The neck carries a robot's rolling forearm in front of its elbow housing.
- Datum: housing face (x 0, forward) and roll axis (y, z 0); mm.
- Housing: M6 screws at y −49/48/120, z −75.5; y −42/48/120, z 109.5; y −70.5/149.5, z −57/75. 6 mm dowels at (−70.5, 57), (149.5, 11). The face spans y −77 to 156, z −83 to 117; the gear room opens in it over y −67 to 143, z −69 to 103, and the neck shuts it.
- Rear bearing: 70 x 100 x 16, x 3.5 to 19.5.
- Front bearing: 80 x 125 x 22, x 119 to 141. Shaft seal 90 x 125 x 12, x 143 to 155.
- The forearm is 76 mm thick between the bearings. At x 157 it widens to 156 mm; a dot on it at +y, x 159.5, z 0 meets one on the neck at roll zero.
- A gear shaft's bearing sleeve, 32 across and 44 long, enters from x 0 at (72, 0.4). Two M6 set screws reach it from +y at x 22, z 0.4 ± 7.
- Load: at most 800 N m bending and 140 N m roll torque.
- Grease inside, spatter outside; the shoulder carries its weight.
- Volume: 300 a year.

Bending governs. The bearing centres lie 118.5 mm apart, so 800 N m puts up to 6.8 kN on each seat. A round barrel, 156 mm across, takes that evenly. Its inside widens toward the front, leaving 22 to 36 mm of wall between the seats, and clears the 76 mm forearm. Only beside the bearing sleeve is it thinner: 6 mm parts the sleeve's bore from the rear seat and from the barrel's inside.

A356 keeps the weight down, and a sand casting with its flange up lets the draft run toward the front. No separate core has to hang inside, because the barrel is open at both ends.

The flange is 15 mm thick, with 12 mm left under the screw heads. Upper and lower rows stand 185 mm apart, so the moment pulls each of three screws by about 1.4 kN.

A boss beside the barrel holds the bearing sleeve in a blind bore 44.5 mm deep. The bore stays closed at the front, so grease can't leave there, and the set screws enter through the boss's side.

Bearing seats are bored from both ends, the front one running on to take the seal.

CAD program (build123d, mm):

```python
"""Neck. Drawn from the elbow's axis: the housing face is at x 143, the roll axis at y 0, z 115."""

import math
from collections import namedtuple
from build123d import *

Cut = namedtuple("Cut", "kind way size top floor at cored fine", defaults=([(0, 0)], 0, 0))
Round = namedtuple("Round", "outside bore edge", defaults=((), 0.5))
Teeth = namedtuple("Teeth", "module count shift start width thin", defaults=(0,))
Eccentric = namedtuple("Eccentric", "shape way level")


def circle(radius, angles, centre=(0, 0)):
    """Places on a circle: so many at even steps, or at the angles listed."""
    angles = [360 * k / angles for k in range(angles)] if isinstance(angles, int) else angles
    return [(centre[0] + radius * math.cos(math.radians(a)), centre[1] + radius * math.sin(math.radians(a))) for a in angles]


def spot(way, level, at=(0, 0), spin=0):
    """A place whose z points that way."""
    axis = "XYZ".index(way[1])
    origin, normal = list(at), [0, 0]
    origin.insert(axis, level)
    normal.insert(axis, 1 if way[0] == "+" else -1)
    return Plane(origin, x_dir=(1, 0, 0) if axis else (0, 1, 0), z_dir=normal).location * Rot(0, 0, spin)


def housing(bearing, pressed=True):
    return bearing[1] + (BOND if not pressed else -BEARING_PRESS if bearing[1] < 60 else -LIGHT_PRESS)


def sync_mark(way, level, at):
    """A drilled dot. The two dots of a joint stand in line at its zero."""
    return Cut("drill", way, MARK, level, level + MARK_DEPTH * (1 if way[0] == "-" else -1), [at])


def pitch_of(cut):
    return cut.fine or PITCH[cut.size]


def centres(one, other):
    return one.module * (one.count + other.count) / 2


ELBOW_OFFSET = 115
WORLD = Location()
STOCK, DRAFT, LEAD_IN, POCKET_CORNER = 3, 1.5, 0.5, 11
FUNNEL_ANGLE = 30
LIGHT_PRESS = 0.02
BEARING_PRESS, BOND = 0.01, 0.02
THROW = 0.4
ROCK_SCREW = (6, 20)
ROCK_APART = 7
FLAT_DEEP = 7
MARK, MARK_DEPTH = 3, 1.5
PITCH = {3: 0.5, 4: 0.7, 5: 0.8, 6: 1, 8: 1.25, 10: 1.5, 12: 1.75, 16: 2, 20: 2.5, 22: 1.5}
CLEAR = {3: 3.4, 4: 4.5, 5: 5.5, 6: 6.6, 8: 9, 10: 11, 12: 13.5, 16: 18.5}
DOWEL = 6
FOREARM_SHIM = (70, 78, 0.5)
B6001 = (12, 28, 8)
B71914 = (70, 100, 16)
B7016 = (80, 125, 22)
LAY_TEETH, FINAL_TEETH = Teeth(1.5, 12, 0.4, 46, 18), Teeth(1.5, 84, -0.4, 0, 16)
HOUSE_FRONT = 143
FOREARM_REAR = 146
ROLL_AT = (0, ELBOW_OFFSET)
LAY_AT = (centres(LAY_TEETH, FINAL_TEETH), ELBOW_OFFSET)
CUP_SEAT, CUP_LENGTH, CUP_AT = 32, 44, (LAY_AT[0], LAY_AT[1] + THROW)
CUP = Eccentric(Round([(CUP_SEAT - BOND, CUP_LENGTH)], [(housing(B6001), B6001[2]), (22, 2), (12, CUP_LENGTH - B6001[2] - 2)]), "+X", CUP_LENGTH / 2)
CUP_FLAT, CUP_SCREW_AT = CUP_AT[0] + CUP_SEAT / 2 - FLAT_DEEP, circle(ROCK_APART, (90, 270), (HOUSE_FRONT + CUP.level, CUP_AT[1]))
HOUSE_NEAR = -77
HOUSE_PARTING = 30
HOUSE_FAR = 156
HOUSE_TOP = 232
CASE_FLOOR = 32
HOUSE_R = 24
ROOF_R = 35
NECK_PLATE, NECK_D, NECK_FRONT = 158, 156, 298
HUMP, HUMP_FRONT = (-60, 134, 136, 215, 22), 188  # the step on the neck's flange: its corners in y and z, and their radius
CUP_BOSS_R = 30
NECK_SCREW_AT = [*[(y, z) for near, z in ((-49, 39.5), (-42, 224.5)) for y in (near, 48, 120)], *[(y, z) for y in (-70.5, 149.5) for z in (58, 190)]]
NECK_DOWEL_AT = [(-70.5, 172), (149.5, 126)]
FRONT_BEARING_LEVEL = 262
NECK_CUTS = [
    Cut("face", "-X", (240, 210), HOUSE_FRONT - STOCK, HOUSE_FRONT, [(38, 132)]),
    Cut("seat", "-X", housing(B71914), HOUSE_FRONT, FOREARM_REAR + FOREARM_SHIM[2] + B71914[2], [ROLL_AT], 84),
    Cut("bore", "-X", CUP_SEAT, HOUSE_FRONT, HOUSE_FRONT + CUP_LENGTH + 0.5, [CUP_AT]),
    Cut("drill", "-X", CLEAR[6], HOUSE_FRONT, NECK_PLATE, NECK_SCREW_AT),
    Cut("ream", "-X", DOWEL, HOUSE_FRONT, HOUSE_FRONT + 7, NECK_DOWEL_AT),
    Cut("face", "+X", (160, 160), NECK_FRONT + STOCK, NECK_FRONT, [ROLL_AT]),
    Cut("seat", "+X", housing(B7016), NECK_FRONT, FRONT_BEARING_LEVEL, [ROLL_AT], 108),
    Cut("sink", "+X", 16, NECK_PLATE + 6, NECK_PLATE - 3, NECK_SCREW_AT),
]
NECK_HOLES = [Cut("tap", "+Y", ROCK_SCREW[0], LAY_AT[0] + CUP_BOSS_R, CUP_FLAT + 2, CUP_SCREW_AT), sync_mark("+Y", NECK_D / 2 + 0.2, (NECK_FRONT - 4, ELBOW_OFFSET))]


def outline(corners):
    """A polygon of (u, v) or (u, v, corner radius)."""
    with BuildSketch() as sketch:
        turning = sum(a[0] * b[1] - b[0] * a[1] for a, b in zip(corners, [*corners[1:], corners[0]]))
        Polygon(*[c[:2] for c in (corners if turning > 0 else corners[::-1])], align=None)
        for c in corners:
            if len(c) > 2:
                fillet(sketch.vertices().sort_by_distance((*c[:2], 0))[0], c[2])
    return sketch.sketch


def rectangle(u0, v0, u1, v1, radius):
    return outline([(u0, v0, radius), (u1, v0, radius), (u1, v1, radius), (u0, v1, radius)])


def disc(radius, at=(0, 0)):
    with BuildSketch() as sketch:
        with Locations(at):
            Circle(radius)
    return sketch.sketch


def revolved(corners, place=WORLD):
    """A solid of revolution from corners (radius, z) or (radius, z, corner radius)."""
    with BuildPart() as solid:
        revolve(Plane.XZ * outline(corners), Axis.Z)
    return place * solid.part


def drafted(sketch, place, height, edge=0, draft=DRAFT):
    """A boss or pocket that rises from the place with draft, its far edge rounded."""
    with BuildPart() as solid:
        extrude(sketch, height, taper=draft)
        if edge:
            fillet(solid.faces().sort_by(Axis.Z)[-1].edges(), edge)
    return place * solid.part


def blend(solid, radius):
    """Adds to the part that is being built, with a fillet where the two meet."""
    add(solid)
    fillet(edges(Select.NEW), radius)


def hole_outline(cut):
    """Half the section of a round feature, as (radius, z) under its top."""
    r, depth = cut.size / 2, abs(cut.top - cut.floor)
    if cut.kind in ("seat", "bore"):
        return [(0, 0), (r + LEAD_IN, 0), (r, -LEAD_IN), (r, -depth), (0, -depth)]
    if cut.kind == "funnel":
        return [(0, 0), (r + depth * math.tan(math.radians(FUNNEL_ANGLE)), 0), (r, -depth), (0, -depth)]
    if cut.kind == "countersink":  # ISO 10642
        head, r = 2.24 * r, CLEAR[cut.size] / 2
        return [(0, 0), (head, 0), (r, r - head), (r, -depth), (0, -depth)]
    wall = [(0, 0), (r, 0), (r, -depth)]
    if cut.kind in ("recess", "sink"):
        return [*wall, (0, -depth)]
    if cut.kind in ("tap", "ream"):
        r, lead = ((cut.size - pitch_of(cut)) / 2, 2 * pitch_of(cut)) if cut.kind == "tap" else (r - 0.125, 1)
        wall, depth = [*wall, (r, -depth), (r, -depth - lead)], depth + lead
    return [*wall, (0, -depth - 0.6 * r)]


def machine(cuts, place=WORLD):
    """Takes faces, seats and holes off the part that is being built."""
    for cut in cuts:
        if cut.kind in ("face", "pocket", "slot"):
            w, h = cut.size
            tool = drafted(rectangle(-w / 2, -h / 2, w / 2, h / 2, POCKET_CORNER if cut.kind == "pocket" else 1), Rot(180, 0, 0), abs(cut.top - cut.floor), draft=0)
        else:
            tool = revolved(hole_outline(cut))
        add([place * spot(cut.way, cut.top, at) * tool for at in cut.at], mode=Mode.SUBTRACT)


def house_section(floor, inset=0, top=HOUSE_TOP, radii=None):
    """The elbow box across y and z; the roof falls and the floor rises away from the parting."""
    slope, (r, big) = math.tan(math.radians(1.1)), radii or (HOUSE_R - inset, ROOF_R - inset)
    near, far, low, high = HOUSE_NEAR + inset, HOUSE_FAR - inset, floor + inset, top - inset
    a, b = slope * (HOUSE_PARTING - near), slope * (far - HOUSE_PARTING)
    return outline([(near, low + a, r), (HOUSE_PARTING, low, 500), (far, low + b, r), (far, high - b, big), (HOUSE_PARTING, high, 500), (near, high - a, big)])


def lengthways(sketch, start, end, edge=0, draft=0):
    """A prism along x, from an outline in y and z."""
    solid = drafted(sketch, spot("+X", start), abs(end - start), edge, draft)
    return solid if end > start else solid.mirror(Plane.YZ.offset(start))


def cast_neck():
    rear, front, r, boss_end = HOUSE_FRONT - STOCK, NECK_FRONT + STOCK, NECK_D / 2, HOUSE_FRONT + CUP_LENGTH + 8
    with BuildPart() as neck:
        add(lengthways(house_section(CASE_FLOOR), rear, NECK_PLATE, 3, DRAFT))
        blend(revolved([(0, rear), (r + 3, rear), (r, front), (0, front)], spot("+X", 0, ROLL_AT)), 2.5)
        blend(lengthways(disc(CUP_BOSS_R, LAY_AT), NECK_PLATE - 2, boss_end, 5, 3), 2.5)
        add(lengthways(rectangle(*HUMP), NECK_PLATE - 2, HUMP_FRONT, 13, 3))
        add(revolved([(0, rear), (44, rear), (45, 172), (55, 186), (58, front), (0, front)], spot("+X", 0, ROLL_AT)), mode=Mode.SUBTRACT)
        add(lengthways(disc(CUP_SEAT / 2 + 8, LAY_AT), NECK_PLATE, boss_end, 4, 3))
    return neck.part


with BuildPart() as neck:
    add(cast_neck())
    machine(NECK_CUTS + NECK_HOLES)

result = neck.part
```
